- Job: the middle of three round platforms in a small balancing robot. It holds the computer and the power switch, and carries the top platform.
- Datum: centre of the top face, x right, y rearward, mm.
- Below: three 12 mm square posts at radius 71, at −13°, 107° and 227°, joined for good. Tenons 6.9 radially × 9.9, 2.8 long, with a 1 mm nail pilot.
- Above: three such posts at −65°, 55° and 175°, removable. Tenons 1.8 long, piloted for a 2.5 mm wood screw.
- Computer on spacers, 6 diameter × 4, its underside 3 above the face; M2.5 screws at (−59,−26) (−59,32) (27,−26) (27,32). Its front left corner is at (−63,−43).
- Toggle switch with an M12 bush at (4,64), its case underneath.
- A 2.5 mm cable tie passes at (38,1) and (48,1).
- Load: 0.35 kg in a 5 g landing, 17 N.
- Dry indoor use; five a year.

The computer's corner lies 76.3 mm from the centre and the posts' corners 77.2 mm, so the disc is 155 mm across. 17 N is little for 5 mm plywood; the joints set the thickness.

The lower posts are glued into mortises 3 mm deep from below and nailed through 1 mm pilots. The upper posts stand dry in mortises 2 mm deep, with countersunk screws from below. Together these depths equal the deck's thickness, which works only because the two rings of posts are turned against each other. The computer's spacers sit in seats 1 mm deep, over 3.4 mm holes for tee nuts pressed in from below. The switch has a plain 12.3 mm hole.

With recesses in both faces, the deck is routed from the top, turned over onto two pins in the waste, and finished and cut free from below. The pins keep the two sets of mortises in register.

The part in build123d (millimetres):

```python
"""Middle deck."""

from build123d import *

TYRE_D = 87
AXLE_Z = TYRE_D / 2
DECK_D, DECK_T = 155, 5
POST, POST_L, POST_RING_R = 12, 52, 71
UPPER_POST_START, POSTS = -65, 3  # degrees from +x
LOWER_POST_START = -13  # the first post stands a little forward, so that a driver gets past the wheel drive under the deck below to the screw in its foot
TENON = (7, 10)
TENON_R = 2.5
HEAD_MORTISE, FOOT_MORTISE = 3, 2  # a post's head is glued; its foot is dry and screwed, so that each bay lifts off
POST_SCREW = 2.5
NAIL_PILOT = 1
AXLE_DROP = 23  # from the bottom deck's underside
BOTTOM_Z, MIDDLE_Z, TOP_Z = (AXLE_Z + AXLE_DROP + DECK_T + k * (POST_L + DECK_T) for k in range(3))  # top faces
CLEAR = {2.5: 2.8, 3: 3.4, 4: 4.5}  # clearance holes
WOOD_COUNTERSINK = 5.2
LEAD_IN = 0.4
PCB_T = 1.6
SPACER_L = 3
BOARD_TOP = SPACER_L + PCB_T  # above a deck's top face
PILLAR_D = 6
SEAT_DEEP = 1
SEAT_PLAY = 0.2
TEE_HOLE = CLEAR[3]
JETSON_AT = (-63, -43)
JETSON_HOLES = [(x, y) for x in (4, 90) for y in (17, 75)]  # 86 x 58
FUSE_AT = (58.5, 26)
FUSE_HOLDER = (11, 22, 12)
POWER_WIRE_D = 2
TIE_T = 1
TIE_HOLE = CLEAR[3]
FUSE_TIE_AT, FUSE_TIE_SPAN = (POWER_WIRE_D / 2, -8), FUSE_HOLDER[0] + POWER_WIRE_D  # round the holder and the minus lead beside it
SWITCH_AT = (4, 64)
SWITCH_HOLE = 12.3
CAMERA_CORD_D = 3
HANK_AT, HANK_BUNDLE = (43, 1), 3 * CAMERA_CORD_D  # where the spare cord is tied
HIGH = (Align.CENTER, Align.CENTER, Align.MAX)


def spot(place, x=0, y=0, z=0):
    return tuple((place * Pos(x, y, z)).position)


def plan(place, points):
    return [spot(place, x, y)[:2] for x, y in points]


def row(count, pitch):
    return [(k - (count - 1) / 2) * pitch for k in range(count)]


LOWER_POSTS, UPPER_POSTS = ([Rot(0, 0, start + 360 * k / POSTS) * Pos(POST_RING_R, 0) for k in range(POSTS)] for start in (LOWER_POST_START, UPPER_POST_START))
LOWER_POST_SPOTS, UPPER_POST_SPOTS = ([spot(p)[:2] for p in posts] for posts in (LOWER_POSTS, UPPER_POSTS))
JETSON = Pos(*JETSON_AT, MIDDLE_Z + BOARD_TOP)
FUSE = Pos(*FUSE_AT, BOTTOM_Z)
FUSE_TIE = FUSE * Pos(*FUSE_TIE_AT, (FUSE_HOLDER[2] - DECK_T) / 2)
HANK_TIE = Pos(*HANK_AT, MIDDLE_Z + (HANK_BUNDLE - DECK_T) / 2)
FUSE_TIE_HOLES, HANK_TIE_HOLES = (plan(tie, [(x, 0) for x in row(2, span + TIE_T)]) for tie, span in ((FUSE_TIE, FUSE_TIE_SPAN), (HANK_TIE, HANK_BUNDLE)))
MIDDLE_BOLTS = plan(JETSON, JETSON_HOLES)


def deck_blank():
    with BuildPart() as deck:
        Cylinder(DECK_D / 2, DECK_T, align=HIGH)
    return deck.part


def from_below(spots):
    return [Pos(x, y, -DECK_T) * Rot(180, 0, 0) for x, y in spots]


def recess(outline, depth):
    """Down from z = 0, with a lead-in."""
    with BuildPart() as block:
        Box(2 * POST, 2 * POST, depth, align=HIGH)
        extrude(outline, -depth, mode=Mode.SUBTRACT)
        chamfer(block.faces().sort_by(Axis.Z)[-1].inner_wires()[0].edges(), LEAD_IN)
    with BuildPart() as room:
        Box(1.5 * POST, 1.5 * POST, depth, align=HIGH)
        add(block.part, mode=Mode.SUBTRACT)
    return room.part


def tenon_outline(less):
    with BuildSketch() as outline:
        RectangleRounded(TENON[0] - less, TENON[1] - less, TENON_R - less / 2)
    return outline.sketch


def head_mortises(posts):
    mortise = recess(tenon_outline(0), HEAD_MORTISE)
    return [post * from_below([(0, 0)])[0] * mortise for post in posts]


def foot_mortises(posts):
    mortise = recess(tenon_outline(0), FOOT_MORTISE)
    return [post * mortise for post in posts]


def spacer_seats(spots):
    with BuildSketch() as outline:
        Circle((PILLAR_D + SEAT_PLAY) / 2)
    seat = recess(outline.sketch, SEAT_DEEP)
    return [Pos(*at) * seat for at in spots]


with BuildPart() as deck:
    add(deck_blank())
    add(head_mortises(LOWER_POSTS) + foot_mortises(UPPER_POSTS) + spacer_seats(MIDDLE_BOLTS), mode=Mode.SUBTRACT)
    with Locations(*LOWER_POST_SPOTS):
        Hole(NAIL_PILOT / 2)
    with Locations(*MIDDLE_BOLTS):
        Hole(TEE_HOLE / 2)
    with Locations(*HANK_TIE_HOLES):
        Hole(TIE_HOLE / 2)
    with Locations(SWITCH_AT):
        Hole(SWITCH_HOLE / 2)
    with Locations(*from_below(UPPER_POST_SPOTS)):
        CounterSinkHole(CLEAR[POST_SCREW] / 2, WOOD_COUNTERSINK / 2, counter_sink_angle=90)

result = deck.part
```
